In the rear drive of a model car, a 20-tooth gear on the motor's shaft must turn a parallel layshaft a quarter faster. Design the layshaft's gear. Seen from the motor's shaft, the layshaft lies 16 mm to the rear and 8 mm lower, so 17.9 mm away. The 20-tooth gear has module 1, a pressure angle of 25 degrees, teeth 0.85 mm above the pitch circle and a 3.8 mm face. The layshaft is cross-shaped, 4.7 mm across with 1.84 mm arms, and offers 8 mm of length, with a bearing beam at one end against which the gear may rub. A stalled motor puts 0.4 N m on the driving gear; running free, the layshaft turns at 175 rpm without grease. Pupils fit the gear by hand, at about 20 N. Make 50,000 a year.

A quarter faster than 20 teeth means 16. The pair wants 18 mm between centres and has 17.9 mm. Thinning the teeth for 0.16 mm of backlash absorbs that, and a little play remains.

At stall the teeth carry 0.4 / 0.010 = 40 N. Over a 3.8 mm face at module 1, with a form factor of about 0.35, that is some 30 MPa. Acetal takes this and runs without grease.

The gear is injection moulded, so thick lumps must go. A 1.6 mm web joins the toothed rim to a hub 7.4 mm across. The hub is 7.8 mm long: it fills the 8 mm of shaft, keeps the gear square and is all that touches the beam. Its cross hole is 4.68 mm across and grips over 3.8 mm only, for a light push. The gate sits in a 0.5 mm deep dimple on the hub's face, so its stub cannot scrape the beam.

The model, in FreeCAD:

```python
"""Gear 16."""

import math
import FreeCAD as App
import Part
from FreeCAD import Vector

PITCH = 8.0
BEAM_W, BEAM_T = 7.4, 7.8  # across the holes, and along them
AXLE_D = 4.7
AXLE_ARM = 1.84
CROSS_D, CROSS_ARM, CROSS_LAND = AXLE_D - 0.02, AXLE_ARM, 3.8  # a short land grips the axle's four tips, and some 20 N slide it
DRAFT = 0.6  # degrees, by which the holes widen toward their mouths
SLOPE = math.tan(math.radians(DRAFT))
PRESSURE_ANGLE, ADDENDUM, DEDENDUM, BACKLASH = 25, 0.85, 1.15, 0.16  # the last three in modules
LEAST_BACKLASH = 0.08
GEAR_FACE, GEAR_WEB, GEAR_RIM = 3.8, 1.6, 1.3
HUB_GATE, GATE_DIMPLE_D, GATE_DIMPLE_H = 2.0, 1.5, 0.5  # a gear is gated on its hub, so far from its axis


def polar(r, angle, z=0):
    return Vector(r * math.cos(math.radians(angle)), r * math.sin(math.radians(angle)), z)


def cross(across=CROSS_D, arm=CROSS_ARM, z=0):
    """Section of the kit's cross axle or cross hole."""
    r, h = across / 2, arm / 2
    reach = math.sqrt(r ** 2 - h ** 2)
    edges = []
    for k in range(4):
        turn = App.Rotation(Vector(0, 0, 1), 90 * k)
        a, tip, b, corner, c = [turn.multVec(Vector(x, y, z)) for x, y in
                                ((reach, -h), (r, 0), (reach, h), (h, h), (h, reach))]
        edges += [Part.Arc(a, tip, b).toShape(),
                  Part.LineSegment(b, corner).toShape(),
                  Part.LineSegment(corner, c).toShape()]
    return Part.Wire(edges)


def cross_hole(length=PITCH, across=CROSS_D):
    """The kit's cross hole along z: a straight land in the middle, from which it widens toward both mouths."""
    land = Part.Face(cross(across, z=-CROSS_LAND / 2)).extrude(Vector(0, 0, CROSS_LAND))
    widening = (length - CROSS_LAND) * SLOPE
    mouth = Part.makeLoft([cross(across, z=CROSS_LAND / 2),
                           cross(across + widening, CROSS_ARM + widening, length / 2)], True, True)
    return land.multiFuse([mouth, mouth.mirror(Vector(0, 0, 0), Vector(0, 0, 1))])


def tooth_ring(teeth, module=1.0, addendum=ADDENDUM, z=0):
    """Outline of an involute spur gear, with a tooth on +x."""
    alpha, r = math.radians(PRESSURE_ANGLE), module * teeth / 2
    base, tip, root = r * math.cos(alpha), r + module * addendum, r - module * (addendum + DEDENDUM - ADDENDUM)
    involute, backlash = lambda a: math.tan(a) - a, max(BACKLASH, LEAST_BACKLASH / module)
    half = lambda at: math.degrees((math.pi / 2 - backlash / 2) / teeth + involute(alpha) - involute(math.acos(min(1, base / at))))
    flank = (root, (max(root, base) + tip) / 2 if root > base else r, tip)
    edges = []
    for k in range(teeth):
        at, step = 360 * k / teeth, 360 / teeth
        rise, fall = [[polar(f, at + side * half(f), z) for f in flank] for side in (-1, 1)]
        edges += [Part.Arc(*rise).toShape(),
                  Part.LineSegment(rise[2], fall[2]).toShape(),
                  Part.Arc(*fall[::-1]).toShape(),
                  Part.LineSegment(fall[0], polar(root, at + step - half(root), z)).toShape()]
    return Part.Face(Part.Wire(edges))


def gate_dimple(face, out=HUB_GATE, d=GATE_DIMPLE_D):
    """Keeps the gate's stub under a face that rubs; on a hub it lies between two arms of the cross hole."""
    return Part.makeCylinder(d / 2, 2 * GATE_DIMPLE_H, polar(out, 45, face - GATE_DIMPLE_H))


teeth = 16

part = tooth_ring(teeth, z=-GEAR_FACE / 2).extrude(Vector(0, 0, GEAR_FACE))
for z in (GEAR_WEB / 2, -GEAR_FACE / 2):
    part = part.cut(Part.makeCylinder(teeth / 2 - DEDENDUM - GEAR_RIM, (GEAR_FACE - GEAR_WEB) / 2, Vector(0, 0, z)))
part = part.fuse(Part.makeCylinder(BEAM_W / 2, BEAM_T, Vector(0, 0, -BEAM_T / 2))).removeSplitter()
part = part.cut(cross_hole()).cut(gate_dimple(BEAM_T / 2))

result = part.removeSplitter()
Part.show(result)
```
